The back of an operator's box on a food-packaging cell comes off for service and must seal when it is on. This part gives the seal something to press on.
- It lies inside the open back of a sheet box, 456.2 wide and 541.2 high inside, wall 1.9 mm.
- A foam gasket of the same outline, 5 mm thick and squeezed to 3.3, lies between it and the 4.76 mm back.
- The back is held by M6 screws in round bosses, 12.7 mm in diameter, welded into this part. You place them.
- From the box's centre (x, z up): above z = 175 a frame rail covers the back, and no key reaches a screw there. From x = −222 to −120 a post stands behind the back and supports it.
- Wiring is done through the opening; keep it large.
- Two boxes, one mirrored, take the same part. 24 a year.

A flat band round the opening gives the gasket an even seat and ties the thin box walls together. It is laser-cut from 3.04 mm stainless, 456.2 × 541.2 mm outside to fit the walls, and 28 mm wide. That takes a 12.8 mm boss hole 12 mm from the edge, with 5.6 mm of metal outside it.

The rail makes the top edge useless for screws. So a bar, also 28 mm wide, crosses the opening at z = 150.5 and carries the upper three bosses, 25 mm below the rail. Three more lie along the bottom and one halfway up the outer side, seven in all. The inner edge has none, as the post backs it.

Below the bar the opening is 400 × 379 mm, which leaves room for wiring. The part is flat, so turned over it fits the mirrored box. The gasket above the bar is pressed only by the back's stiffness, the weakest place of the seal.

The model, in CadQuery:

```python
"""Console rim, drawn lying flat about the box's centre: y here is the box's z, and the thickness runs along z."""

import cadquery as cq

SHEET = 1.9
STOUT = 3.04
BOSS_HOLE = 12.8
RIM = 28
RIM_SCREW = 12
HOOD_Z = 1900
CONSOLE_W = 460
CONSOLE_H = 545
CONSOLE_Z = 1452
CONSOLE_GAP = 1.5

CONSOLE_MID = (CONSOLE_GAP + CONSOLE_W / 2, CONSOLE_Z + CONSOLE_H / 2)
CONSOLE_INSIDE = (CONSOLE_W - 2 * SHEET, CONSOLE_H - 2 * SHEET)
CONSOLE_SCREW_X, CONSOLE_SCREW_Z = (size / 2 - RIM_SCREW for size in CONSOLE_INSIDE)
CONSOLE_BAR_Z = HOOD_Z - 25 - CONSOLE_MID[1]  # the upper screws lie below the hood rail, where a key reaches them
CONSOLE_SCREWS = [(CONSOLE_SCREW_X, 0)] + [(x, z) for x in (-80, 68, CONSOLE_SCREW_X) for z in (-CONSOLE_SCREW_Z, CONSOLE_BAR_Z)]  # the post backs the inner edge
size = CONSOLE_INSIDE
screws = CONSOLE_SCREWS
t = STOUT
margin = 0
hole = BOSS_HOLE
bars = [CONSOLE_BAR_Z]

opening = cq.Workplane("XY").rect(*(v - 2 * RIM for v in size)).extrude(t).edges("|Z").fillet(8)
crossbars = cq.Workplane("XY").pushPoints([(0, y) for y in bars]).rect(size[0] - RIM, RIM).extrude(t)
holes = cq.Workplane("XY").pushPoints(screws).circle(hole / 2).extrude(t)

band = (
    cq.Workplane("XY")
    .rect(*(v - 2 * margin for v in size))
    .extrude(t)
    .edges("|Z")
    .fillet(1)
    .cut(opening)
    .union(crossbars)
    .cut(holes)
)

result = band
```
